The engine of a small load carrier stands on a plinth, a folded box 380 mm wide and 52 mm high on the deck, and its open front end has to be closed and the hood's front held there. Taking the deck's top as datum, the hood's front skin is flush with the plinth's front end, starts 70 mm up, and has two M6 nuts at 95 mm, 125 mm to each side of the middle; the hood lifts straight up once it is unscrewed. Cargo begins 8.8 mm in front, and on a 15 degree climb a 50 kg crate may lean on the part; it lives outdoors, and 300 are needed a year.

One flat plate can close the box and hold the hood, so it is laser cut from S235, welded to plinth and deck, and painted with them against rust. No fold is needed.

It is 380 mm wide to match the plinth and 117 mm high, which laps the hood's skin by 47 mm. Two 6.6 mm holes at 95 mm take the hood's screws from the front, so the hood comes off without reaching inside.

The crate pushes with 50 x 9.81 x sin 15 = 127 N. At the top edge, 65 mm above the plinth, that is 8.3 N m. Spread over only 100 mm of width, a 3 mm plate sees 8,300 / 150 = 55 MPa, well below yield. The thin plate also leaves 5.8 mm for low screw heads before the cargo. The top corners are rounded by 3 mm.

The model, in FreeCAD:

```python
"""Bulkhead, drawn flat: x runs across from the plinth's middle, and y up from the floor, so that the deck's top is at y = 580; z = 0 is the face that lies on the plinth."""

import FreeCAD as App
import Part
from FreeCAD import Vector

GAUGE = 1000
OUT = 115  # the deck's outer face, from the middle of the track under it
DECK_Z = 580
CLEAR = {5: 5.5, 6: 6.6, 8: 9, 10: 11, 12: 13.5}
FAR_Y = GAUGE + OUT
PLINTH_Y = 735
BULKHEAD_Z = 697
BULKHEAD_T = 3
PLINTH_W = FAR_Y - PLINTH_Y
HOOD_SCREWS = [(-125, 675), (125, 675)]  # across, high

half = PLINTH_W / 2

plate = Part.makeBox(PLINTH_W, BULKHEAD_Z - DECK_Z, BULKHEAD_T, Vector(-half, DECK_Z, 0))
top_corners = [
    e for e in plate.Edges
    if e.BoundBox.ZLength > BULKHEAD_T / 2 and abs(e.CenterOfMass.y - BULKHEAD_Z) < 0.01
]
plate = plate.makeFillet(3, top_corners)

holes = [Part.makeCylinder(CLEAR[6] / 2, BULKHEAD_T + 2, Vector(x, y, -1)) for x, y in HOOD_SCREWS]

result = plate.cut(holes)
Part.show(result)
```
